Two seam probes hang beside a welding torch, under the lower end of a vertical slide. A bar has to hold them where the welder wants them. Positions run along x from the slide's centre line.

- Slide's end plate: flat underside with two M8 threads at x ±24. Screws from below reach 15 mm into it.
- Probe holders: two, each pulled to the bar's front by one M8 screw. They normally sit at x −352 and −182, and must shift sideways without drilling.
- Probes: about 1.5 kg each with holder and clamp.
- On the other side, the bar should end before x 150.
- Open ends are to be closed against flux dust.

One per machine, 10 a year.

Sideways setting without drilling asks for a slot, so the bar is a length of 45 × 45 slotted profile in 6063-T6. Its 10 mm slots take M8 nuts that slide to any place. Two probes of 1.5 kg hardly load it.

I saw it to 500 mm, from x −378 to 122. The outer probe's holder then still has bar on both sides of its screw.

The fixing holes can't sit in the middle, because the probes hang to one side. They are drilled 9 mm right through from top to bottom, 104 and 152 mm from the bar's centre. Long M8 screws pass up through the 45 mm section into the end plate.

Their heads can't bear on the bar itself. The holes come out in the lower slot, whose mouth is 10 mm wide, so a bare 13 mm head would catch only 1.5 mm of lip on each side and sink into the aluminium when tightened. A steel plate washer 30 × 30 × 5 mm with a 9 mm hole therefore goes under each head, and rests on 10 mm of the bar on each side of the mouth. The screws are M8 × 65: 65 − 45 − 5 leaves the 15 mm in the end plate.

The profile's 6.8 mm core hole stays plain and takes the peg of a push-in end cap. With saw and drill only, the bar needs no set-up worth mentioning.

The part in build123d (millimetres):

```python
"""Inner probe bar. It runs along z, which is the brief's x, about its own middle at x -128; y is up."""

from build123d import *

Y = Vector(0, 1, 0)
LOW = (Align.CENTER, Align.CENTER, Align.MIN)
CUT = Mode.SUBTRACT
CLEAR = {3: 3.4, 4: 4.5, 5: 5.5, 6: 6.6, 8: 9, 10: 11, 12: 13.5, 16: 17.5, 20: 22}  # ISO 273, medium


def grid(xs, ys, zs=(0,)):
    return [(x, y, z) for x in xs for y in ys for z in zs]


def both(size):
    return (-size, size)


def row(count, pitch):
    return [(k - (count - 1) / 2) * pitch for k in range(count)]


SMALL_SLOT = (10, 4, 20, 9)
PROFILE = 45
PROBE_BAR_L = 500
PROBE_BAR_X = (-128, 50)
PROBE_BAR_SCREWS = both(24)


def aim(point, way):
    """A place at the point whose z runs along way."""
    return Location(Plane(point, z_dir=way))


def boss(points, way, d, length, mode=Mode.ADD):
    with Locations(*[aim(p, way) for p in points]):
        Cylinder(d / 2, length, align=LOW, mode=mode)


def drill(points, way, d, depth):
    boss(points, way, d, depth, CUT)


def outline(points):
    """A sketch of the polygon, facing +z whichever way its corners are listed."""
    points = list(points)
    turn = sum(a[0] * b[1] - a[1] * b[0] for a, b in zip(points, points[1:] + points[:1]))
    with BuildSketch(mode=Mode.PRIVATE) as sketch:
        Polygon(*(points if turn > 0 else points[::-1]), align=None)
    return sketch.sketch


def tee_slot(mouth, lip, width, depth, taper=0):
    """The section of a T-slot in a face that looks along +y."""
    half = [(mouth / 2, 0), (mouth / 2, -lip), (width / 2, -lip), *([(width / 2, taper - lip - depth)] if taper else []), (width / 2 - taper, -lip - depth)]
    return outline(half + [(-x, y) for x, y in half[::-1]])


def profile_section(cells):
    """45 x 45 or 45 x 90, slot 10."""
    centres = grid([0], row(cells, PROFILE))
    with BuildSketch(mode=Mode.PRIVATE) as sketch:
        RectangleRounded(PROFILE, cells * PROFILE, 3)
        faces = [Pos(c) * Rot(0, 0, turn) for c in centres for turn in both(90)] + [Pos(centres[-1]), Pos(centres[0]) * Rot(0, 0, 180)]
        with Locations(*[face * Pos(0, PROFILE / 2) for face in faces]):
            add(tee_slot(*SMALL_SLOT, taper=5), mode=CUT)
        with Locations(*centres):
            Circle(6.8 / 2, mode=CUT)
        if cells > 1:
            RectangleRounded(36, 17, 3, mode=CUT)
    return sketch.sketch


k = 0

with BuildPart() as part:
    extrude(profile_section(1), PROBE_BAR_L / 2, both=True)
    drill([(0, -PROFILE / 2, x - PROBE_BAR_X[k]) for x in PROBE_BAR_SCREWS], Y, CLEAR[8], PROFILE)  # a plate washer under each head bridges the lower slot

result = part.part
```
